A work table travels over a fixed cover that shields its guides. The saddle joins the guide blocks beneath the cover to the table above it. Datum: middle of the four blocks, at their top faces; x across, y to the rear.

- Blocks: centres at x ±50, y ±24, each 45.4 mm long, with M3 threads on 20 x 20.
- Table: underside at 23 mm; 4.5 mm holes at x ±111.5, y ±30; a 5 mm locating hole at x −110.5, y 0, and a short 5 mm slot along x at x 110.5, y 0.
- Cover: 168 mm wide, top at 21 mm. Its 2 mm skirts hang at both edges down to 6 mm.
- Belt anchor underneath: M4 threads at x −14.4, y 22 and 40, with a 5 mm dowel between.
- Front stop: 12 mm high above datum, centred at x −22. Its 15 mm buffer must meet the saddle at y −23.
- Home flag underneath: M3 at x 29, y −3 and −11.
- Load: 100 N anywhere on the 235 x 200 mm table.
- 400 a year, near dripping adhesive.

The shape follows from passing under the cover: a 10 mm floor on the blocks, and a 14 mm wide riser at each side up to the table. I mill it in one piece from 6061 plate, so the table faces and block face stay parallel without joints. It is then anodised.

The depth of 94 mm just covers the blocks. Each skirt runs in a groove 12 mm wide whose floor lies 2 mm under the skirt's edge. That leaves only 4 mm of metal, the weakest section. A load of 100 N on the table's edge bends it with 100·40.5 = 4,050 N mm; over 94·4²/6 = 251 mm³ that is 16 MPa, which 6061 carries easily.

A notch 26 mm wide and 24 mm deep lets the front stop stand inside the saddle's outline. Block and anchor screws sit in counterbores. Two pressed dowels locate the table, so it returns to the same place after cleaning.

CAD program (build123d, mm):

```python
"""Saddle."""

import math
from typing import NamedTuple
from build123d import *

PITCH = {3: 0.5, 4: 0.7, 5: 0.8, 6: 1.0, 8: 1.25}
TAP_DRILL = {3: 2.5, 4: 3.3, 5: 4.2, 6: 5.0, 8: 6.8}
CLEAR = {3: 3.4, 4: 4.5, 5: 5.5, 6: 6.6, 8: 9}
COUNTERBORE = {3: 6.5, 4: 7.8, 5: 9.5}
DOWEL_D, DOWEL_L, DOWEL_PROUD = 5, 12, 4  # ISO 2338
DOWEL_SEAT, DOWEL_SLIP = DOWEL_D - 0.02, DOWEL_D + 0.02  # reamed: pressed into one piece, sliding in the other
SHEET = 1.5
THICK = 2
SIDES = (-1, 1)


def grid(xs, ys):
    return [(x, y) for x in xs for y in ys]


def pair(half, about=0):
    return (about - half, about + half)


def row(count, pitch, about=0):
    return [about + (k - (count - 1) / 2) * pitch for k in range(count)]


class Guide(NamedTuple):
    """A miniature linear guide of the MGN series."""
    rail_w: float
    rail_h: float
    pitch: float
    web: float  # rail left under a screw's head
    height: float
    block_w: float
    block_h: float
    block_l: float
    screws: list
    thread: float


MGN12H = Guide(12, 8, 25, 3.5, 13, 27, 10, 45.4, grid(pair(10), pair(10)), 3.5)
RAIL_SEAT = 1.5  # depth of the shoulder that a rail lies against
SCREW_LAND = 5  # plate left under a counterbored head
TOP_Z = 135
STANDOFF_H = 8
DECK_Z = TOP_Z - SHEET - STANDOFF_H
PULLEY_R = 9.17
BELT_BACK = 1.2
ANCHOR_T = 8
ANCHOR_Y = PULLEY_R + BELT_BACK + ANCHOR_T / 2
ANCHOR_SCREWS = pair(9)
OVERRUN = 2  # from the home sensor's edge to the buffer
BUFFER_H = 8
FLAG_SCREWS = grid((-14, -6), (6,))


class Drive(NamedTuple):
    """One axis, laid out in its drive's coordinates."""
    at: Location  # on the piece that carries it
    span: float  # idler to motor
    anchor: float
    travel: tuple  # from buffer to buffer
    guide: Guide
    rails: tuple
    rail_l: float
    carriage: float
    block_gap: float  # carriage's middle to a block's

    @property
    def middle(self):
        return self.carriage + sum(self.travel) / 2

    @property
    def blocks(self):
        return grid(pair(self.block_gap, self.carriage), self.rails)

    @property
    def block_screws(self):
        return [(x + u, y + v) for x, y in self.blocks for u, v in self.guide.screws]

    @property
    def anchor_screws(self):
        return [(self.anchor + x, ANCHOR_Y) for x in ANCHOR_SCREWS]

    @property
    def anchor_dowel(self):
        return [(self.anchor, ANCHOR_Y)]

    @property
    def rail_screws(self):
        return grid([self.middle + x for x in rail_holes(self.guide, self.rail_l)], self.rails)

    @property
    def stops(self):
        """They stand in line with the last rail, and meet the carriage's plate just before its blocks."""
        reach = math.ceil(self.block_gap + self.guide.block_l / 2) + BUFFER_H
        return [Pos(self.carriage + end + side * reach, self.rails[-1], -self.guide.height) * Rot(0, 0, 90 - 90 * side) for end, side in zip(self.travel, SIDES)]


def rail_holes(guide, length):
    return row(int((length - 15) // guide.pitch) + 1, guide.pitch)


def datum(origin, x, z):
    return Location(Plane(origin, x_dir=x, z_dir=z))


RIGHT = (1, 0, 0)
REAR = (0, 1, 0)
FRONT = (0, -1, 0)
UP = (0, 0, 1)
DOWN = (0, 0, -1)
TABLE_W = 235
TABLE_Y = 105
TABLE_Z = 160
TABLE_SCREWS = grid(pair(111.5), pair(30))
TABLE_DOWELS = grid(pair(110.5), (0,))  # blind seats, from above
SADDLE_Z = DECK_Z - RAIL_SEAT + MGN12H.height
SADDLE_D, SADDLE_T, RISER_W = 94, 10, 14
Y_COVER_W = 168
Y_COVER_H = 23
Y_SKIRT = 15
SKIRT_GROOVE, SKIRT_GAP = 12, 2  # the saddle's way under each skirt
Y_STROKE, Y_OUT = 300, 28  # for loading, a table comes out from under the head
Y_IDLER = 70
Y_ANCHOR = TABLE_Y + 31
Y_AXIS = Drive(datum((0, Y_IDLER, SADDLE_Z - DECK_Z), REAR, UP), 393, Y_ANCHOR - Y_IDLER, (-Y_OUT - OVERRUN, Y_STROKE - Y_OUT + OVERRUN / 2), MGN12H, (50, -50), 406, TABLE_Y - Y_IDLER, 24)
STOP_NOTCH_X, STOP_NOTCH = -22, (26, 24)  # the front stop stands in a notch of the saddle
Y_FLAG = datum((23, -17, 0), FRONT, UP)  # on the saddle
BELOW, ABOVE = (Align.CENTER, Align.CENTER, Align.MAX), (Align.CENTER, Align.CENTER, Align.MIN)
CUT = Mode.SUBTRACT


def on(way, level, spots, base=Location()):
    """Places on the face that looks along way; level is its coordinate, spots are the other two."""
    k = [abs(v) for v in way].index(1)
    return [base * datum((*spot[:k], level, *spot[k:]), REAR if k == 0 else RIGHT, way) for spot in spots]


def block(xs, ys, zs, mode=Mode.ADD):
    with Locations((sum(xs) / 2, sum(ys) / 2, sum(zs) / 2)):
        Box(*(abs(b - a) for a, b in (xs, ys, zs)), mode=mode)


def pad(size, zs, spots=((0, 0),), mode=Mode.ADD, base=Location()):
    """Rounded rectangles (length, width, corner radius) between two heights."""
    with BuildSketch(Plane(base).offset(zs[0])) as sketch:
        with Locations(*spots):
            RectangleRounded(*size)
    extrude(sketch.sketch, zs[1] - zs[0], mode=mode)


def drill(places, d, depth):
    with Locations(*places):
        Cylinder(d / 2, depth, align=BELOW, mode=CUT)


def tap(places, m, depth):
    """Blind threads; the tap drill goes three pitches further."""
    drill(places, TAP_DRILL[m], depth + 3 * PITCH[m])
    drill(places, m, depth)


def counterbore(places, m, through, land=SCREW_LAND):
    drill(places, CLEAR[m], through)
    drill(places, COUNTERBORE[m], through - land)


def dowel_seats(places):
    drill(places, DOWEL_SEAT, DOWEL_L - DOWEL_PROUD + 2)


def carriage_holes(drive, base, t):
    counterbore(on(UP, t, drive.block_screws, base), 3, t)
    counterbore(on(UP, t, drive.anchor_screws, base), 4, t)
    drill(on(UP, t, drive.anchor_dowel, base), DOWEL_SLIP, t)


rise = TABLE_Z - SADDLE_Z
with BuildPart() as saddle:
    Box(TABLE_W, SADDLE_D, rise, align=ABOVE)
    block(pair(TABLE_W / 2 - RISER_W), pair(SADDLE_D), (SADDLE_T, rise), CUT)
    for x in pair((Y_COVER_W - THICK) / 2):
        block(pair(SKIRT_GROOVE / 2, x), pair(SADDLE_D), (TOP_Z + Y_COVER_H - Y_SKIRT - SKIRT_GAP - SADDLE_Z, rise), CUT)
    pad((STOP_NOTCH[0], 2 * STOP_NOTCH[1], 5.5), (0, rise), [(STOP_NOTCH_X, -SADDLE_D / 2)], CUT)
    carriage_holes(Y_AXIS, Pos(0, -TABLE_Y, DECK_Z - SADDLE_Z) * Y_AXIS.at, SADDLE_T)
    drill(on(DOWN, 0, FLAG_SCREWS, Y_FLAG), 3, SADDLE_T)
    tap(on(UP, rise, TABLE_SCREWS), 4, 11)
    dowel_seats(on(UP, rise, TABLE_DOWELS))

result = saddle.part
```
